The hood of our laser cutter has a hollow shoulder on each side of the lid. Design the shoulder's inner wall, 600 a year, one pattern for both sides.

Datum: y from the cabinet's front, z from the hood's lower edge. The shoulder's sheet follows (0, 0), (0, 130), (105, 235) and then level to the rear. A bulkhead stands at y = 1186.5. All of these are steel and are welded to the wall.

The gantry and its laser beam pass through the wall's plane: keep clear below z = 162 from y = 80 to the bulkhead.

A gas spring for the lid pushes with 600 N on a 50 mm long boss welded to the wall at (990, 175). It acts 20 mm from the wall's face, nearly upright when the lid is open. One wall also carries a switch on two M3 screws at (205, 196) and (235, 196), and an earth stud in a 4 mm hole at (1100, 178).

The wall has to close the shoulder and carry the spring, yet leave the gantry's way open. A flat plate can do all of it: 3 mm S235, laser-cut, with two holes tapped M3, powder-coated after welding.

Its outline follows the shoulder's front, slope and top. Below, it is cut away at z = 165, which leaves a band 70 mm high over the gantry. A leg 60 mm wide goes down to the hood's lower edge at the front, 20 mm clear of the moving parts. The inner corner between leg and band has a 10 mm radius, because a sharp one would concentrate stress.

The spring's offset push decides the thickness. With the lid open it bends the sheet just above the boss: 600 x 21.5 / (50 x 3² / 6) = 172 MPa, counting only the boss's length. Sheet of 1.5 mm would see almost four times that, far past yield.

Both walls get the switch and stud holes, so one pattern serves either side.

CAD program (CadQuery, mm):

```python
"""Cheek."""

import cadquery as cq

T = 1.5  # sheet of the shoulder and the bulkhead; the shoulder's bends have an inside radius of one thickness
HOOD_H = 235
SLOPE = 105
KNEE = HOOD_H - SLOPE
BAY_Y = 1188
CHEEK_T, CHEEK_LEG, CHEEK_CLEAR = 3, 60, 165
LID_SWITCH, REED_HOLES = (220, 196), [(-15, 0), (15, 0)]
CHEEK_STUD = (1100, 178)


def shifted(spots, u, v):
    return [(a + u, b + v) for a, b in spots]


def discs(diameter, spots):
    """Cutters along X, through the sheet."""
    return cq.Workplane("YZ").pushPoints(spots).circle(diameter / 2).extrude(CHEEK_T, both=True)


def make_cheek():  # inner wall of a shoulder, open below for the gantry
    corners = [
        (0, 0),
        (CHEEK_LEG, 0),
        (CHEEK_LEG, CHEEK_CLEAR),
        (BAY_Y - T, CHEEK_CLEAR),
        (BAY_Y - T, HOOD_H),
        (SLOPE, HOOD_H),
        (0, KNEE),
    ]
    cheek = cq.Workplane("YZ").polyline(corners).close().extrude(CHEEK_T / 2, both=True)
    for u, v, radius in [(CHEEK_LEG, CHEEK_CLEAR, 10), (SLOPE, HOOD_H, 2 * T), (0, KNEE, 2 * T)]:
        cheek = cheek.edges(cq.selectors.NearestToPointSelector((0, u, v))).fillet(radius)
    cheek = cheek.cut(discs(3, shifted(REED_HOLES, *LID_SWITCH)))  # M3
    return cheek.cut(discs(4, [CHEEK_STUD]))


result = make_cheek()
```
